All lines of a painting robot enter through one removable panel on the back of its foot. Positions are from the centre of the opening that it closes, seen from outside.

- The opening is 104 × 150 mm, in a flat 137 × 176.8 mm. Eight M4 nuts sit at x = 0, ±60 and y = 0, ±81.5, the centre left out. A 1 mm rubber gasket lies between.
- Power connector: Ø41 hole, four M3 screws on a 39.7 mm square, flange 51 mm square.
- Encoder connector: Ø23 hole, M3 on a 24.6 mm square, flange 31 mm square. Fingers need 25 mm between the two flanges.
- Two M5 air fittings with 4.5 mm of thread.
- Inside: a 100 × 56 mm circuit board with M3 holes at 92 × 48 mm, a battery holder with M3 holes 68 mm apart, and an M5 earth terminal.
- Paint mist outside, IP54.
- 300 a year.

The panel is a flat plate that has to hold threads, so its thickness comes first. I take 3.04 mm steel: it gives the M3 screws six turns and the air fittings nearly four, with no loose nuts inside. Laser cutting makes the outline and the large holes; the small ones are drilled and tapped in a jig.

At 134 × 176 mm it stays on the flat and leaves 15 mm at the sides and 13 mm at top and bottom for the gasket. Eight Ø4.5 holes match the nuts.

The connectors sit low, at (-29, -42) and (37, -42), which leaves exactly 25 mm between their flanges. The board goes above them, on four standoffs clinched into Ø4.2 holes at x = ±46, y = 18 and 66. The battery holder fits between, at y = -3. The air fittings enter at (±25, 42), and their threads end 5.5 mm short of the board. An earth stud is clinched in at (8, -24). Paint covers the steel, except the threads, the earth stud and the face under its terminal: these are masked, as the earth needs bare metal. All the M3 threads, the standoffs' bores and the M4 nuts are open from the mist to the inside, so every screw, the connectors' and the panel's own too, goes in with medium thread locker, which seals them and still lets the panel come off. Each connector sits on a flange gasket.

CAD program (build123d, mm):

```python
"""Connector panel."""

import math
from typing import NamedTuple
from build123d import *

AIR_FITTING = 5
PANEL_EARTH_AT = (8, -24)
PANEL, PANEL_T, PANEL_SCREWS = (134, 176), 3.04, (120, 163)
SOCKETS, AIR_SPOTS = [(-29, -42), (37, -42)], [(-25, 42), (25, 42)]  # power and encoders, with 25 between their flanges; purge air in, and back to the pressure switch
BOARD_RISE = 42
BOARD_SCREWS = (92, 48)
CELL_SCREWS = 68
CELL_DROP = 3


class Socket(NamedTuple):
    """Box mount receptacle."""
    square: float
    flange: float
    screws: float  # side of their square
    screw_hole: float
    hole: float  # in the panel
    shell: float
    back: float


POWER_SOCKET, ENCODER_SOCKET = Socket(51, 3.2, 39.7, 3.7, 41, 44, 16), Socket(31, 2, 24.6, 3.2, 23, 25.4, 12)  # MIL-DTL-5015 shell 28; MIL-DTL-26482 shell 16
UP = (Align.CENTER, Align.CENTER, Align.MIN)
DOWN = (Align.CENTER, Align.CENTER, Align.MAX)
CUT = Mode.SUBTRACT
THREAD_PITCH = {3: 0.5, 4: 0.7, 5: 0.8, 6: 1, 8: 1.25, 10: 1.5, 12: 1.75, 32: 1.5}  # ISO 261
CLEAR = {3: 3.4, 4: 4.5, 5: 5.5, 6: 6.6, 8: 9, 10: 11}  # ISO 273
HEAD = {3: 5.5, 4: 7, 5: 8.5, 6: 10, 8: 13, 10: 16}  # ISO 4762


def corners(w, h, about=(0, 0)):
    return [(about[0] + a * w / 2, about[1] + b * h / 2) for a, b in ((1, 1), (-1, 1), (-1, -1), (1, -1))]


def on_z(z, x=0, y=0, way=1):
    return Plane((x, y, z), (1, 0, 0), (0, 0, way))


def outline(points, radius=0):
    """A closed polygon as a sketch."""
    area = sum(a[0] * b[1] - a[1] * b[0] for a, b in zip(points, [*points[1:], points[0]]))
    with BuildSketch() as sketch:
        Polygon(*(points if area > 0 else points[::-1]), align=None)
        if radius:
            fillet(sketch.vertices(), radius)
    return sketch.sketch


class Holes(NamedTuple):
    """A pattern of like holes. face looks out of the metal; kind is drill, tap or ream; sunk is a counterbore's diameter and depth."""
    face: Plane
    spots: list
    d: float
    depth: float
    kind: str = "drill"
    sunk: tuple = None
    through: bool = False
    fine: float = None  # pitch, where it isn't the usual one
    run_out: float = 1  # drilled beyond the reamer
    mouth: float = 0  # diameter of a 90 degree countersink

    @property
    def pitch(self):
        return self.fine or THREAD_PITCH[self.d]

    @property
    def core(self):
        return round(self.d - self.pitch + 0.01, 1)

    @property
    def drilled(self):
        return self.depth if self.through or self.kind == "drill" else self.depth + (2.5 * self.pitch if self.kind == "tap" else self.run_out)

    def places(self, lift=0):
        return [self.face.location * Pos(u, v, lift) for u, v in self.spots]

    def heads(self):
        """Where the heads of the screws bear."""
        return self.places(-self.sunk[1] if self.sunk else 0)

    def threads(self):
        return [{"male": False, "d": self.d, "pitch": self.pitch, "from": [round(v, 3) for v in a.position], "to": [round(v, 3) for v in b.position]}
                for a, b in zip(self.places(), self.places(-self.depth))]


def tapped(face, spots, m, depth, through=False):
    return Holes(face, spots, m, depth, "tap", None, through)


def clearance(face, spots, m, depth, sunk=0):
    return Holes(face, spots, CLEAR[m], depth, "drill", (math.ceil(HEAD[m] + 0.9), sunk) if sunk else None, True)


def drill(*patterns):
    for holes in patterns:
        with Locations(*holes.places()):
            Cylinder(holes.d / 2, holes.depth, align=DOWN, mode=CUT)
            if holes.mouth:
                Cone(holes.mouth / 2 - 1.5, holes.mouth / 2, 1.5, align=DOWN, mode=CUT)
            if holes.drilled > holes.depth:
                Cylinder(holes.core / 2 if holes.kind == "tap" else holes.d / 2 - 0.1, holes.drilled, align=DOWN, mode=CUT)
        if holes.sunk:
            with Locations(*holes.places(-holes.sunk[1])):
                Cylinder(holes.sunk[0] / 2, holes.sunk[1] + 2, align=UP, mode=CUT)


def rounded(w, h, r, about=(0, 0)):
    return outline(corners(w, h, about), r)


PANEL_SPOTS = [(a * PANEL_SCREWS[0] / 2, b * PANEL_SCREWS[1] / 2) for a in (-1, 0, 1) for b in (-1, 0, 1) if a or b]
PANEL_STUD_HOLE = Holes(on_z(PANEL_T), [PANEL_EARTH_AT], 5, PANEL_T, through=True)
PANEL_HOLES = clearance(on_z(PANEL_T), PANEL_SPOTS, 4, PANEL_T)
SOCKET_TAPS = tapped(on_z(PANEL_T), [spot for at, size in zip(SOCKETS, (POWER_SOCKET, ENCODER_SOCKET)) for spot in corners(size.screws, size.screws, at)], 3, PANEL_T, True)
AIR_TAPS = tapped(on_z(PANEL_T), AIR_SPOTS, AIR_FITTING, PANEL_T, True)
CELL_TAPS = tapped(on_z(PANEL_T), [(way * CELL_SCREWS / 2, -CELL_DROP) for way in (1, -1)], 3, PANEL_T, True)
STANDOFF_HOLES = Holes(on_z(PANEL_T), corners(*BOARD_SCREWS, (0, BOARD_RISE)), 4.2, PANEL_T, through=True)

with BuildPart() as panel:
    extrude(rounded(*PANEL, 5), PANEL_T)
    for spot, size in zip(SOCKETS, (POWER_SOCKET, ENCODER_SOCKET)):
        with Locations(spot):
            Hole(size.hole / 2)
    drill(PANEL_HOLES, SOCKET_TAPS, AIR_TAPS, CELL_TAPS, STANDOFF_HOLES, PANEL_STUD_HOLE)

result = panel.part
```
